Design the fixed half of a hatch hinge for a small bait boat. It stands on the ABS foredeck, which is flat here, and holds a 3 mm stainless pin, 32 mm long, that lies across the boat 10.5 mm above the deck.

The hatch's knuckle turns on the pin. It is 20 mm wide and 3.5 mm in radius. With the hatch shut, its underside slopes from 7 mm above the deck below the pin to 4 mm at a point 7 mm aft, where the hatch's nose begins. The hatch swings forward through 174°. A raised pad on the deck starts 17 mm ahead of the pin.

The hatch's seal pushes up with about 15 N at the hinge. Expect rain, sun and lake water. 300 a year.

The load is small and the deck is ABS, so a printed ABS lug that is bonded down needs no tooling and no holes through a watertight deck.

Two ears stand either side of the knuckle, 20.6 mm apart, which leaves 0.3 mm of play at each side. They end flush with the 32 mm pin, so each is 5.7 mm wide. Round the 3.2 mm hole they have 1.9 mm of wall. The seal's 15 N on some 43 mm² beside the pin is under 0.4 MPa, which the printed layers carry even in their weak direction.

A foot 32 x 10.5 mm joins the ears and gives 336 mm² of bond. It is 4.5 mm high: the shut knuckle is 5.5 mm up at the foot's after edge, so 1 mm stays free. The foot reaches 3.5 mm ahead of the ears, where there is room. The lug is printed standing on this foot.

The model, in FreeCAD:

```python
"""Hinge lug. The origin lies on the deck's surface, 241 mm aft of the pin; x runs across the boat, y forward along the foredeck and z up from it."""

import FreeCAD as App
import Part
from FreeCAD import Vector

SLIP = 0.2  # play of a bonded seat in plastic
HINGE_Y = 241
HINGE_Z = 10.5
HINGE_R = 3.5
HINGE_BASE = 4.5
KNUCKLE_WIDTH, HINGE_WIDTH, HINGE_PLAY, HINGE_PIN_D = 20, 32, 0.3, 3

x = -HINGE_WIDTH / 2
aft, fore = HINGE_Y - HINGE_R, HINGE_Y + HINGE_R
sides = Part.makePolygon([
    Vector(x, aft, HINGE_Z),
    Vector(x, aft, 0),
    Vector(x, fore, 0),
    Vector(x, fore, HINGE_Z),
])
top = Part.Arc(
    Vector(x, fore, HINGE_Z),
    Vector(x, HINGE_Y, HINGE_Z + HINGE_R),
    Vector(x, aft, HINGE_Z),
).toShape()
profile = Part.Face(Part.Wire(sides.Edges + [top]))
part = profile.extrude(Vector(HINGE_WIDTH, 0, 0))

gap = KNUCKLE_WIDTH + 2 * HINGE_PLAY
part = part.cut(Part.makeBox(gap, 4 * HINGE_R, 4 * HINGE_Z, Vector(-gap / 2, HINGE_Y - 2 * HINGE_R, -2 * HINGE_Z)))

base = Part.makeBox(HINGE_WIDTH, 3 * HINGE_R, HINGE_BASE, Vector(x, aft, 0))
part = part.fuse(base).removeSplitter()

pin_hole = Part.makeCylinder((HINGE_PIN_D + SLIP) / 2, 2 * HINGE_WIDTH, Vector(-HINGE_WIDTH, HINGE_Y, HINGE_Z), Vector(1, 0, 0))
part = part.cut(pin_hole)

result = part
Part.show(result)
```
